The cap covers the electronics on a small quadcopter's hub, lets a satellite receiver see the sky, and carries a 5.8 mm square power switch that is pressed from above. Measured from the hub's axis and deck, each of the four sides has a tab whose outer face is at 21.2 mm, with an M2.5 thread 7 mm up and 7 mm off centre; a bridge 27.6 mm wide and 4 mm high that starts at 29 mm; and on it, at 41 mm, a 6.5 mm lock knob, 17 mm up at its top, that fingers must grip. Wires rise within 21 mm of the axis and bow out to 23 mm above a height of 32 mm, the 24 mm square receiver reaches 71 mm, the deck's corners are cut off at 31 mm and stay open, and the warm speed controller needs moving air; 120 a year, outdoors.

Satellite signals rule out metal, and 120 a year do not pay for a mould, so the cap is sintered PA12 with 1.6 mm walls. It is 64 mm square. Each side has a niche 31 mm wide, 9 mm deep and 30 mm high, which clears the bridge by 1.7 mm a side and leaves almost 15 mm behind the knob for a finger. The niche's back wall lies 0.2 mm off the tab, so one screw per side holds the cap there. The niche ends below the height where the wires bow out.

The roof slopes in to a 40 mm round crown, with 6 mm of air over the receiver. Air enters at the deck's open corners and leaves by eight slots, 2.2 mm wide, under the roof's edge. They stand in the upright wall alone, from 33 to 57 mm above the deck, and give about 420 mm² in all. Slots that ran on 7 mm into the slope would lay about 120 mm² open to the sky and let rain fall in on the electronics. A 6.1 mm square pocket under the slope takes the switch, and its button comes out through the roof. The pocket is open below, so the switch is glued in, and the glue alone bears the press.

The model, in CadQuery:

```python
"""Cap."""

import cadquery as cq

DECK_Z = 35
TAB_TO = 21.2
TAB_Y = 7
TAB_SCREW_Z = 42
CAP_W, CAP_R, CAP_H, CAP_WALL, ROOF_H = 64, 1.5, 58, 1.6, 14
CROWN_D, CROWN_H, DISH_D, DISH_DEPTH, DISH_BAR = 40, 9, 23, 2.5, 2.5
NICHE_W, NICHE_H, NICHE_DEPTH, NICHE_R = 31, 30, 9, 2
VENT_Y, VENT_W, VENT_FROM, VENT_TO = 12.5, 2.2, 33, 57  # the slots end below the slope, where rain would fall in
SWITCH_AT, SWITCH_Z, BUTTON_W, BUTTON_TOP = (25.5, -18.5), 53.6, 4, 15  # power button in the roof
SWITCH_W = 5.8
SWITCH_H = 7
SWITCH_PLAY = 0.3
SWITCH_WALL = 1.2
CLEAR = {1.6: 1.8, 1.7: 2, 2: 2.4, 2.2: 2.5, 2.5: 2.9, 3: 3.4}
UP = (True, True, False)


def cap_solid(wall):
    """The cap's outside, or with a wall the room within it."""
    side, crown = CAP_W - 2 * wall, CROWN_D + 1 - 2 * wall
    eaves, top = CAP_H - wall / 2, CAP_H + ROOF_H - wall
    outline = cq.Sketch().rect(side, side).vertices().fillet(CAP_R)
    crown_outline = cq.Sketch().rect(crown, crown).vertices().fillet(crown / 2 - 0.5)
    body = cq.Workplane("XY").placeSketch(outline).extrude(eaves)
    roof = (
        cq.Workplane("XY", origin=(0, 0, eaves))
        .placeSketch(outline, crown_outline.moved(cq.Location(cq.Vector(0, 0, top - eaves))))
        .loft(ruled=True)
    )
    crown_top = (
        cq.Workplane("XY", origin=(0, 0, top))
        .circle(CROWN_D / 2 - wall)
        .extrude(CROWN_H - DISH_DEPTH * bool(wall))
    )
    niches = (
        cq.Workplane("XY")
        .polarArray(CAP_W / 2, 0, 360, 4)
        .box(2 * (NICHE_DEPTH + wall), NICHE_W + 2 * wall, NICHE_H + wall, centered=UP)
        .edges("|Z")
        .fillet(NICHE_R + wall)
    )
    return body.union(roof).union(crown_top).cut(niches)


def switch_sleeve():
    """The block under the roof that takes the power switch."""
    side = SWITCH_W + SWITCH_PLAY + 2 * SWITCH_WALL
    return (
        cq.Workplane("XY", origin=(SWITCH_AT[0] - side / 2, SWITCH_AT[1], SWITCH_Z))
        .box(2 * side, side, 2 * BUTTON_TOP, centered=(False, True, False))
        .intersect(cap_solid(CAP_WALL / 2))
    )


cap = (
    cap_solid(0)
    .faces(">Z")
    .edges()
    .fillet(1)
    .cut(cap_solid(CAP_WALL))
    .union(switch_sleeve())
)

switch_plane = cq.Workplane("XY", origin=(*SWITCH_AT, SWITCH_Z))
switch = switch_plane.box(
    SWITCH_W + SWITCH_PLAY, SWITCH_W + SWITCH_PLAY, SWITCH_H, centered=UP, combine=False
)
button = switch_plane.box(
    BUTTON_W + 2 * SWITCH_PLAY, BUTTON_W + 2 * SWITCH_PLAY, 2 * BUTTON_TOP, centered=UP, combine=False
)
cap = cap.cut(switch).cut(button)

dish_plane = cq.Workplane("XY", origin=(0, 0, CAP_H + ROOF_H + CROWN_H - DISH_DEPTH))
bar = dish_plane.rect(DISH_D + 1, DISH_BAR).extrude(DISH_DEPTH, combine=False).rotate((0, 0, 0), (0, 0, 1), 35)
dish = (
    cq.Workplane("XY", origin=(0, 0, CAP_H + ROOF_H + CROWN_H - DISH_DEPTH))
    .circle(DISH_D / 2)
    .extrude(DISH_DEPTH)
    .cut(bar)
)
cap = cap.cut(dish)

vents = (
    cq.Workplane("XY", origin=(0, 0, VENT_FROM))
    .rarray(CAP_W, 2 * VENT_Y, 2, 2)
    .box(4 * CAP_WALL, VENT_W, VENT_TO - VENT_FROM, centered=UP)
)
cap = cap.cut(vents).cut(vents.rotate((0, 0, 0), (0, 0, 1), 90))

screw = (
    cq.Workplane("YZ", origin=(TAB_TO, TAB_Y, TAB_SCREW_Z - DECK_Z))
    .circle(CLEAR[2.5] / 2)
    .extrude(NICHE_DEPTH / 2, both=True)
)
for k in range(4):
    cap = cap.cut(screw.rotate((0, 0, 0), (0, 0, 1), 90 * k))

result = cap
```
